Joins a drone's arm tube to its folding hinge; 1,800 a year. Datum: fold axis; x outward, y along the axis, z up.

- Hinge: fork 22 mm wide; 6 mm pin in two flanged bushes, 8.04 outside, 7 long, flange 11 x 1.4.
- Arm tube: 34 mm outside, axis z = 24, inner end x = −4; must be removable.
- Open stop: block face at x = −11, up to z = 37.
- Latch: sprung upright bolt at x = −23, 5 mm tip reaching z = 47.5, 6 mm travel. Raising the arm must press it down. It works in a gate 16.4 wide, above z = 41.5.
- Folded 93° down, rubber jaws grip a 20 mm wide flat 25 mm from the axis; with the arm level it lies at z = 1.5.
- A cover is screwed on at x = 60, z = 24, both sides, 19.5 from centre; M2.5.
- A 15.5 x 8.2 plug passes through into the tube.
- Thrust: 115 N up at x = 560.

Ring, keel and latch spine all run along the arm, so one extruded 6061 section carries them: a 39 mm ring, a 20 mm keel below and a 12 mm spine on top. A 97 mm length is then milled from both sides.

The ring is bored to 34.05 mm from x = −4 outward. Behind that the 30 mm extruded bore remains, which stops the tube and lets the plug through. A 1.6 mm slit in the keel and one M4 screw clamp the tube. The two cover screws also enter it and fix its angle.

The end face at x = −11 meets the block. Thrust gives 115 × 0.56 = 64 N m, at least 1.7 kN at 37 mm above the axis, and this closes the joint.

The tongue is 6 mm thick and reaches 10 mm past the bolt's axis, so its flat underside lands on the bolt and pushes it down. The bolt then rises into a 5.5 mm hole. Shallow seats for the bush flanges leave 0.1 mm a side in the fork.

The part in build123d (millimetres):

```python
"""Arm socket."""

import functools
import math
from build123d import *

ARM_Z = 480
HINGE_R, HINGE_Z = 240, 456  # fold axis, low under the tube so that thrust shuts the hinge
AXIS_UP = ARM_Z - HINGE_Z
LEAD_IN = 0.5
SLIT = 1.6
CORNER, WIDE_CORNER = 3.3, 6  # inside radii that the cutters leave
CLEAR = {2.5: 2.9, 3: 3.4, 4: 4.5, 5: 5.5}
LUG_R = 7
STOP_X = -11
FORK_FLOOR = 7.5
LATCH_X = -23
BUSH_BORE = 8
BUSH_FLANGE = 11
BUSH_SEAT = 9.5
SLEEVE_D, SLEEVE_BORE, SLEEVE_WAY, SLEEVE_END = 39, 34.05, 30, 64
KEEL_HALF, KEEL_WAIST, PINCH_AT, PINCH_LOW = 10, 1.5, (56, 0.5), -4
TONGUE_HALF, TONGUE_TIP, TONGUE_Z, TONGUE_HOLE, SPINE_Z = 6, -33, (42, 48), 5.5, 43  # the tongue's flat underside lands on the latch bolt and presses it down as the arm is raised
SAW_D = 50
SOCKET_SAW = (46, -16)
PEG_X, PEG_D = 60, 2.5  # two screws hold the cover and clock the tube
TUBE_FROM = 236
TUBE_TO = 804
TUBE_L = TUBE_TO - TUBE_FROM


def slope(angle):
    return math.tan(math.radians(angle))


def outline(points, radius=0):
    """A face through corners (x, y) or (x, y, radius)."""
    corners, edges = [], []
    for before, here, after in zip(points[-1:] + points[:-1], points, points[1:] + points[:1]):
        p, r = Vector(here[:2]), here[2] if len(here) > 2 else radius
        a, b = (Vector(before[:2]) - p).normalized(), (Vector(after[:2]) - p).normalized()
        half = math.acos(max(-1, min(1, a.dot(b)))) / 2
        run = r / math.tan(half)
        corners.append((p + a * run, p + (a + b).normalized() * (r / math.sin(half) - r) if r else None, p + b * run))
    for (start, mid, end), following in zip(corners, corners[1:] + corners[:1]):
        if mid is not None:
            edges.append(Edge.make_three_point_arc(start, mid, end))
        if (following[0] - end).length > 1e-6:
            edges.append(Edge.make_line(end, following[0]))
    face = Face(Wire(edges))
    return face if face.normal_at().Z > 0 else -face


def drilled(at, along, d, depth):
    """The room of a plain hole."""
    return Solid.make_cylinder(d / 2, depth, Plane(at, z_dir=along))


def lead_in(at, along, d):
    """The room of the chamfer at a bore's mouth."""
    return Solid.make_cone(d / 2 + LEAD_IN, d / 2 - LEAD_IN, 2 * LEAD_IN, Plane(at, z_dir=along))


DOWN = (0, 0, -1)


@functools.cache
def socket_section():
    """The extruded profile: a ring with a keel under it and a spine on top."""
    with BuildSketch() as section:
        with Locations((0, AXIS_UP)):
            Circle(SLEEVE_D / 2)
            Rectangle(2 * KEEL_HALF, AXIS_UP + FORK_FLOOR + 1, align=(Align.CENTER, Align.MAX))
            Rectangle(2 * TONGUE_HALF, TONGUE_Z[1] - AXIS_UP, align=(Align.CENTER, Align.MIN))
            Circle(SLEEVE_WAY / 2, mode=Mode.SUBTRACT)
    return section.sketch


def socket_profile():
    low, high = TONGUE_Z
    return [(-LUG_R, -LUG_R, LUG_R), (LUG_R * slope(22.5), -LUG_R, LUG_R), (LUG_R * math.sqrt(2) + KEEL_WAIST, KEEL_WAIST, WIDE_CORNER), (43, KEEL_WAIST, WIDE_CORNER), (49, PINCH_LOW, 2), (SLEEVE_END, PINCH_LOW, 2),
            (SLEEVE_END, SPINE_Z), (18, SPINE_Z, WIDE_CORNER), (6, high, WIDE_CORNER), (TONGUE_TIP, high, 3), (TONGUE_TIP, low, 0.5), (STOP_X, low, CORNER), (STOP_X, 16), (-LUG_R, 5, WIDE_CORNER)]


with BuildPart() as part:
    with BuildSketch(Plane.YZ.offset(TONGUE_TIP)):
        add(socket_section())
    extrude(amount=SLEEVE_END - TONGUE_TIP)
    with BuildSketch(Plane.XZ):
        add(outline(socket_profile()))
    extrude(amount=SLEEVE_D, both=True, mode=Mode.INTERSECT)
    add(drilled((TUBE_FROM - HINGE_R, 0, AXIS_UP), (1, 0, 0), SLEEVE_BORE, TUBE_L), mode=Mode.SUBTRACT)
    add(lead_in((SLEEVE_END, 0, AXIS_UP), (-1, 0, 0), SLEEVE_BORE), mode=Mode.SUBTRACT)
    add(drilled((LATCH_X, 0, TONGUE_Z[1]), DOWN, TONGUE_HOLE, 8), mode=Mode.SUBTRACT)
    with BuildSketch(Plane.XZ):
        Circle(BUSH_BORE / 2)
        with Locations(PINCH_AT):
            Circle(2)
        with Locations((PEG_X, AXIS_UP)):
            Circle(PEG_D / 2)
    extrude(amount=SLEEVE_D, both=True, mode=Mode.SUBTRACT)
    add([drilled((0, side * BUSH_SEAT, 0), (0, side, 0), BUSH_FLANGE + 1, 1) for side in (-1, 1)], mode=Mode.SUBTRACT)
    # the pinch clamp
    add(drilled((PINCH_AT[0], 0, PINCH_AT[1]), (0, 1, 0), CLEAR[4], KEEL_HALF), mode=Mode.SUBTRACT)
    with BuildSketch(Plane.XZ):
        with Locations((SOCKET_SAW[0] + SAW_D / 2, SOCKET_SAW[1])):
            SlotCenterToCenter(SAW_D, SAW_D)
    extrude(amount=SLIT / 2, both=True, mode=Mode.SUBTRACT)

result = part.part
```
